One end of a rubbing roller runs in this part. Datum: the roller's axis at the part's inner face; x outward, y across, z up, in mm.

- Bearing: 12 × 28 × 8, inner side flush at x 0. A spring pushes it outward with 40 N, and this part must stop it there.
- The 12 mm shaft passes through, with a retaining ring 18.1 across just outside the bearing.
- A coupling starts at x 13.5.
- A beam lies on top at z 29. Its M4 screws come down at x 5.5, y −22, 0 and 22, and reach up to 8.4 below z 29. Its 4 mm dowels at y ±14 reach down 6.
- Glass passes beneath at z −25, so the part must stay well above it.
- Load: 25 N up and 4 N sideways. At rest it carries half of the 0.9 kg roller.
- 20 a year.

The bearing seat fixes the depth: 8 mm for the bearing and a 3 mm lip to stop it make 11 mm, which leaves 2.5 mm to the coupling. The lip's bore is 24 mm. It overlaps the outer ring by 2 mm all round and clears the 18.1 mm retaining ring.

Below the axis the part reaches only 16 mm, so it stays 9 mm above the glass. That leaves 2 mm of wall under the bearing. It is enough, because the working load pushes up toward the beam and the thin wall carries only half the roller's weight.

I mill it from aluminium 6061-T6, 54 mm wide and 45 mm high, with 3 mm radii at the lower corners. Three M4 threads, 10 mm deep, take the beam's screws. One dowel enters a reamed hole and the other a slot pointing at it.

CAD program (CadQuery, mm):

```python
"""Drive cheek."""

import math
import cadquery as cq

LEAD_IN = 0.5  # chamfer on the bearing seat and the lip's bore
DOWEL_D = 4
DOWEL_PLAY, DOWEL_FLOAT = 0.04, 2  # across and along the slot that takes the second dowel of a pair
ROLLER_BEARING = (12, 28, 8)
CHEEK_LIP = 24
CHEEK_T = 11
CHEEK_DROP = 16
CHEEK_RISE = 29
CHEEK_R = 3
BEAM_W = 54
CHEEK_SCREWS = (-22, 0, 22)
CHEEK_DOWELS, DOWEL_DEPTH = (-14, 14), 7
PITCH = {3: 0.5, 4: 0.7, 5: 0.8, 6: 1}
POINT = math.tan(math.radians(20)) / 2  # height of a 140 degree drill point, in diameters
DOWEL_LEAD_IN = 0.3


def tapped(m, depth):
    """The space of a tapped hole that runs down from the origin, with its pilot hole below the thread."""
    pitch = PITCH[m]
    d, drill_depth = m - pitch, depth + 2 * pitch
    return (
        cq.Workplane("XZ")
        .polyline([(0, 0), (m / 2, 0), (m / 2, -depth), (d / 2, -depth), (d / 2, -drill_depth), (0, -drill_depth - POINT * d)])
        .close()
        .revolve(360, (0, 0), (0, 1))
    )


def reamed(d, depth, lead_in):
    """The space of a reamed hole that runs down from the origin, with its pilot hole below the reamed length."""
    pilot, drill_depth = d - 0.2, depth + 1
    return (
        cq.Workplane("XZ")
        .polyline([
            (0, 0),
            (d / 2 + lead_in, 0),
            (d / 2, -lead_in),
            (d / 2, -depth),
            (pilot / 2, -depth),
            (pilot / 2, -drill_depth),
            (0, -drill_depth - POINT * pilot),
        ])
        .close()
        .revolve(360, (0, 0), (0, 1))
    )


side = (
    cq.Workplane("XY")
    .box(CHEEK_T, BEAM_W, CHEEK_RISE + CHEEK_DROP, centered=(False, True, False))
    .translate((0, 0, -CHEEK_DROP))
    .edges("|X and <Z")
    .fillet(CHEEK_R)
)

# bearing seat and lip
seat_r, seat, lip_r = ROLLER_BEARING[1] / 2, ROLLER_BEARING[2], CHEEK_LIP / 2
bore = (
    cq.Workplane("XY")
    .polyline([
        (0, 0),
        (0, seat_r + LEAD_IN),
        (LEAD_IN, seat_r),
        (seat, seat_r),
        (seat, lip_r),
        (CHEEK_T - LEAD_IN, lip_r),
        (CHEEK_T, lip_r + LEAD_IN),
        (CHEEK_T, 0),
    ])
    .close()
    .revolve(360, (0, 0), (1, 0))
)
side = side.cut(bore)

# beam screws
for y in CHEEK_SCREWS:
    side = side.cut(tapped(4, 10).translate((CHEEK_T / 2, y, CHEEK_RISE)))

# A reamed hole locates the piece on one dowel. A slot that points at that hole clocks it on the other, whatever their distance.
first, second = CHEEK_DOWELS
side = side.cut(reamed(DOWEL_D, DOWEL_DEPTH, DOWEL_LEAD_IN).translate((CHEEK_T / 2, first, CHEEK_RISE)))

wide = DOWEL_D + DOWEL_PLAY
slot = (
    cq.Workplane("XY", origin=(CHEEK_T / 2, second, CHEEK_RISE))
    .slot2D(wide + DOWEL_FLOAT, wide, 90)
    .extrude(-DOWEL_DEPTH)
)
side = (
    side.cut(slot)
    .faces(">Z")
    .edges(cq.selectors.BoxSelector((0, second - wide, CHEEK_RISE - 1), (CHEEK_T, second + wide, CHEEK_RISE + 1)))
    .chamfer(DOWEL_LEAD_IN)
)

result = side
```
